We need the member that joins a robot's elbow to its wrist. Distances run from the elbow seam towards the wrist.

1. Elbow side: a casting with a socket of 90 mm bore, 11.5 mm deep behind the seam, and 97.6 mm across outside. Its mouth lies 0.2 mm behind the seam. Eight holes for radial M4 countersunk screws lie 6 mm behind the seam, the first at 22.5°. A rubber band covers the screws and laps 0.9 mm past the seam, onto a rim of the same 97.6 mm on the new member.
2. Wrist side: a ring with a plug 70.75 mm across and 37.2 mm long, bonded in. Its collar, 75 mm across, begins at 272.2 mm. Two 4 mm cross pins go through both at 242 mm, at 0° and 180°.
3. Strapped-on hose holders at 46 and 240 mm have saddles for a round 75 mm outside.
4. Four wires pass inside.
5. Worst bending: 210 Nm, when the elbow's brake slips.
6. Light weight matters, as the shoulder carries it. 4,000 a year.

Bending with little weight calls for a thin round tube. I turn it from extruded 6061-T6: 75 mm outside for the saddles, with a 2.5 mm wall. At 210 Nm that wall sees 21 MPa.

At the elbow the tube flares to 97.6 mm and ends in a spigot 89.93 mm across, 0.035 mm clear of the socket on each side. The spigot's wall is 7 mm, enough for M4 threads. Its end bottoms in the socket, 11.5 mm behind the seam.

The wrist end is bored to 70.8 mm for the plug, which leaves 0.025 mm a side for adhesive and a 2.1 mm wall. Away from the pin holes, even the full 210 Nm would give only 25 MPa there. The bore runs 38.2 mm deep, 1 mm more than the plug, so that the collar seats first.

Threads and pin holes are drilled in one jig, because together they set the wrist parallel to the elbow. A thin anodised layer finishes it.

CAD program (OpenSCAD, mm):

```openscad
// Forearm tube.

$fn = 192;

FOREARM = 392.2;
LEAD = 0.4;  // lead-in chamfers
SEAM_PLAY = 0.035;
SEAM_SCREWS = 8;

// The elbow's seam: a spigot in a socket, with radial countersunk screws under a rubber band.
SEAM_LIP = 48.8;  // radius under the band
SEAM_BORE = 45;  // radius of the socket
SEAM_DEPTH = 11.5;
SEAM_SCREW = 4;
SEAM_SCREW_AT = 6;  // from the seam

SMALL_PORT = 46.2;  // from the joint's axis to the port's seam
FOREARM_R = 37.5;
TUBE_WALL = 2.5;
FLARE_LAND = 2;
FLARE_ROUND = 8;
ELBOW_PORT = 73;
FOREARM_TUBE = FOREARM - ELBOW_PORT - SMALL_PORT;
SPIGOT_WALL = 7;
END_COLLAR = 0.8;
END_RING_LAP = 38;
END_RING_SEAT = 35.4;
END_PIN = 4;
END_PIN_AT = 31;

ARC_STEPS = 16;
eps = 0.02;

function unit(v) = v / norm(v);

// The points that replace corner p between its neighbours a and b.
function chamfered(a, p, b, size) = [p + size * unit(a - p), p + size * unit(b - p)];

function rounded(a, p, b, r) =
    let (
        u = unit(a - p),
        v = unit(b - p),
        half = acos(u * v) / 2,
        centre = p + unit(u + v) * r / sin(half),
        middle = atan2(p.y - centre.y, p.x - centre.x),
        turn = u.y * v.x - u.x * v.y > 0 ? 1 : -1
    )
    [for (i = [0 : ARC_STEPS])
        let (angle = middle + turn * (90 - half) * (2 * i / ARC_STEPS - 1))
        centre + r * [cos(angle), sin(angle)]];

// A closed outline. A third number breaks that corner: by a chamfer, or by a radius if it is negative.
module profile(points) {
    n = len(points);
    xy = [for (p = points) [p[0], p[1]]];
    polygon([for (i = [0 : n - 1])
        let (a = xy[(i + n - 1) % n], p = xy[i], b = xy[(i + 1) % n])
        each len(points[i]) == 2 ? [p]
            : points[i][2] > 0 ? chamfered(a, p, b, points[i][2])
            : rounded(a, p, b, -points[i][2])]);
}

// Evenly spaced radial holes, drilled inward from the radius.
module radial_holes(radius, count, z, start, d, depth) {
    for (k = [0 : count - 1])
        rotate([0, 0, start + 360 * k / count])
            translate([radius - depth, 0, z])
                rotate([0, 90, 0])
                    cylinder(d = d, h = depth + eps);
}

// Half section of a tube's end, from the bore round the spigot to the outside. The seam is at z = 0.
function flared_end(radius) =
    let (
        spigot = SEAM_BORE - SEAM_PLAY,
        bore = radius - TUBE_WALL,
        flare = SEAM_LIP - radius,
        mouth = SEAM_BORE - SPIGOT_WALL
    )
    [
        [bore, mouth - bore + 5],
        [mouth, 5],
        [mouth, -SEAM_DEPTH, LEAD],
        [spigot, -SEAM_DEPTH, LEAD],
        [spigot, 0],
        [SEAM_LIP, 0],
        [SEAM_LIP, FLARE_LAND, -2],
        [radius, FLARE_LAND + flare, -FLARE_ROUND]
    ];

module forearm_tube_blank() {
    end = FOREARM_TUBE - END_COLLAR;
    floor_z = FOREARM_TUBE - END_RING_LAP - 1;
    rotate_extrude()
        profile(concat(flared_end(FOREARM_R), [
            [FOREARM_R, end],
            [END_RING_SEAT, end, LEAD],
            [END_RING_SEAT, floor_z],
            [FOREARM_R - TUBE_WALL, floor_z - 1]
        ]));
}

module forearm_tube() {
    difference() {
        forearm_tube_blank();
        // The radial screws of the seam straddle the X axis.
        radial_holes(SEAM_BORE, SEAM_SCREWS, -SEAM_SCREW_AT, 180 / SEAM_SCREWS, SEAM_SCREW, SPIGOT_WALL + 1);
        // Two pins, under the outer strap, that set wrist 1 parallel to the elbow.
        radial_holes(FOREARM_R, 2, FOREARM_TUBE - END_PIN_AT, 0, END_PIN, 2 * TUBE_WALL);
    }
}

forearm_tube();
```
